The two lower legs of a telescopic bicycle fork have to slide as one, although the brake pulls on the left leg only. Please design the bridge that ties them together above the tyre; we make 20,000 forks a year.

Heights are along the fork from the front axle. The steel legs stand 76 mm either side of the middle. They widen from 35 mm diameter at 215 to 40 mm at 275 and end at 290. Above them a bush rim of 39 mm diameter reaches 300. The tyre is 584 mm across and 101 mm wide, and its axle is 18 mm ahead of the legs' axes. At full travel the fork crown comes down to 339 and reaches 19 mm ahead of those axes.

Leave a fixing point for a mudguard in the middle. Mud, snow and salt are normal.

One bent tube can tie the legs without any joint over the wheel. I use 22 x 1.5 mm mild steel tube, which welds readily to steel legs.

The bridge has to pass in front of the crown, so its uprights stand 31 mm ahead of the legs' axes and 68 mm from the middle. That puts their centres 32 mm from each leg's axis. The tube then clears the bush rim by 1.5 mm, and the tyre by about 7 mm at each side. The top run is at 345, so its underside is some 40 mm above the tyre and packed snow has room.

Below 260 the ends turn in toward the legs at 38 degrees. They are coped to the legs' flare, so the weld runs round a close fit. All bends have a 38 mm radius, 1.7 times the tube's diameter, which suits one bending tool. A 5.5 mm hole through the top takes the mudguard's screw. It also lets in salt water, which runs down to the feet, and these are closed by the legs. Without a drain the tube would rust from the inside, so each foot has a 5 mm drain hole in the front of the tube, centred at 231, just above the weld. The hole's lower edge is 4 mm above the tube's end, which leaves room for the weld, and only about a drop can stay below it. The arch is powder coated with the legs.

CAD program (CadQuery, mm):

```python
"""Arch. Its ends curve into the legs, and are coped to their flares."""

from math import atan2, degrees, sqrt
import cadquery as cq

CLEAR = {5: 5.5, 6: 6.6, 8: 8.4, 10: 10.2}  # clearance holes
LEG_Y = 76
LEG_D = 35
FLARE_D, FLARE = 40, (215, 275)  # the flare is turned, not bulged
ARCH_D, ARCH_WALL, ARCH_Y, ARCH_OFF, ARCH_TOP, ARCH_BEND, ARCH_KNEE, ARCH_TOE, ARCH_END = 22, 1.5, 68, 32, 345, 38, 260, 38, 45
ARCH_DRAIN_D, ARCH_DRAIN_AT = 5, 231  # just above the weld

SIDES = (-1, 1)
ARCH_AHEAD, FLARE_LEAN = sqrt(ARCH_OFF ** 2 - (LEG_Y - ARCH_Y) ** 2), degrees(atan2((FLARE_D - LEG_D) / 2, FLARE[1] - FLARE[0]))
ARCH_FEET = [
    cq.Plane(origin=(ARCH_AHEAD, s * LEG_Y, 0), xDir=(-ARCH_AHEAD, s * (ARCH_Y - LEG_Y), 0), normal=(0, 0, 1)).location
    for s in SIDES
]  # on each leg's axis, with x toward the arch
ARCH_TOES = [
    (foot * cq.Location((ARCH_OFF, 0, ARCH_KNEE), (0, ARCH_TOE, 0)) * cq.Location((0, 0, -ARCH_END))).toTuple()[0]
    for foot in ARCH_FEET
]
ARCH = [ARCH_TOES[0], (0, -ARCH_Y, ARCH_KNEE), (0, -ARCH_Y, ARCH_TOP), (0, ARCH_Y, ARCH_TOP), (0, ARCH_Y, ARCH_KNEE), ARCH_TOES[1]]

ARCH_COPES, ARCH_COPE_L = [
    foot * cq.Location((FLARE_D / 2, 0, FLARE[1]), (0, FLARE_LEAN, 0)) * cq.Location((-FLARE_D / 2, 0, 0))
    for foot in ARCH_FEET
], 70

path = cq.Wire.makePolygon([cq.Vector(*p) for p in ARCH]).fillet(ARCH_BEND)
part = (
    cq.Workplane(cq.Plane(origin=ARCH[0], normal=cq.Vector(*ARCH[1]) - cq.Vector(*ARCH[0])))
    .circle(ARCH_D / 2)
    .circle(ARCH_D / 2 - ARCH_WALL)
    .sweep(path, transition="transformed")
)
for cope in ARCH_COPES:
    part = part.cut(cq.Workplane(cq.Plane(cope)).circle(FLARE_D / 2).extrude(-ARCH_COPE_L))

# for a mudguard
part = part.cut(cq.Workplane("YZ", origin=(-ARCH_D, 0, ARCH_TOP)).circle(CLEAR[5] / 2).extrude(2 * ARCH_D))

# salt water leaves each foot through the front of the tube
for foot in ARCH_FEET:
    drain = foot * cq.Location((0, 0, ARCH_DRAIN_AT), (0, 90, 0))
    part = part.cut(cq.Workplane(cq.Plane(drain)).circle(ARCH_DRAIN_D / 2).extrude(ARCH_OFF))

result = part
```
